Design the wall that closes the rear of the lift bay in a warehouse vehicle's welded frame and carries the battery. Datum: the middle of the wall's foot, on the base plate. The side walls' inner faces are 180 to each side, and their tops are 186 up. They and the base plate are S355.

The battery (11 kg, 316 wide, 70 deep) stands on the base plate against the wall's rear face. Its 4 mm ears take M6 x 10 screws at 166 to each side, 74 and 164 up. Allow for 3 g over floor joints.

In front of the wall a ball screw ends on the centreline, 48 up. With the battery out, a technician must get a 10 mm hexagon key and a hand to it. Indoors, dry. 300 a year.

The wall has to tie two side walls together, hold four battery screws and let a hand through. I cut it by laser from S355 plate, so that it welds to its neighbours without trouble. All beads go on its front, because the battery and its ears lie flat against the rear face, down to the base plate. The foot's bead stops 150 to each side of the middle, because just beyond that the seats of the lift's tracks are milled into the base plate, up to 2 mm from the wall.

It is 360 x 186 and 6 thick. An M6 x 10 screw through a 4 mm ear leaves 6 mm of thread, which the plate just holds, so no nuts are needed behind it. At 3 g the battery pulls about 320 N, little for four M6 threads.

One window, 290 x 130 with R30 corners, opens the middle. Its lower edge is 28 up, so the screw's end at 48 is in reach. A frame of 28 mm remains above and below and 35 mm at the sides, where the threads sit 18 clear of the window. The window brings the wall from 3.2 to 1.4 kg. It is powder coated after welding, with the threads masked.

CAD program (FreeCAD, mm):

```python
"""Rear wall, drawn flat. y is the height above the ground, so the wall's foot lies at y = 36; its rear face is z = 0."""

import FreeCAD as App
import Part
from FreeCAD import Vector

BASE_Z, BASE_T, PLATE = 28, 8, 6
FLOOR_Z = BASE_Z + BASE_T
WALL_X = 180
WALL_TOP = 222
BATTERY_SCREWS = (332, 110, 200)


def holes(points, diameter):
    """Round holes through the plate."""
    return [Part.makeCylinder(diameter / 2, PLATE, Vector(x, y, 0)) for x, y in points]


BATTERY_BOLTS = [(side * BATTERY_SCREWS[0] / 2, z) for side in (-1, 1) for z in BATTERY_SCREWS[1:]]

wall = Part.makeBox(2 * WALL_X, WALL_TOP - FLOOR_Z, PLATE, Vector(-WALL_X, FLOOR_Z, 0))

window = Part.makeBox(290, 130, PLATE, Vector(-290 / 2, (FLOOR_Z + WALL_TOP) / 2 - 130 / 2, 0))
corners = [e for e in window.Edges if e.BoundBox.ZLength > PLATE / 2]
window = window.makeFillet(30, corners)

wall = wall.cut([window] + holes(BATTERY_BOLTS, 6))

result = wall
Part.show(result)
```
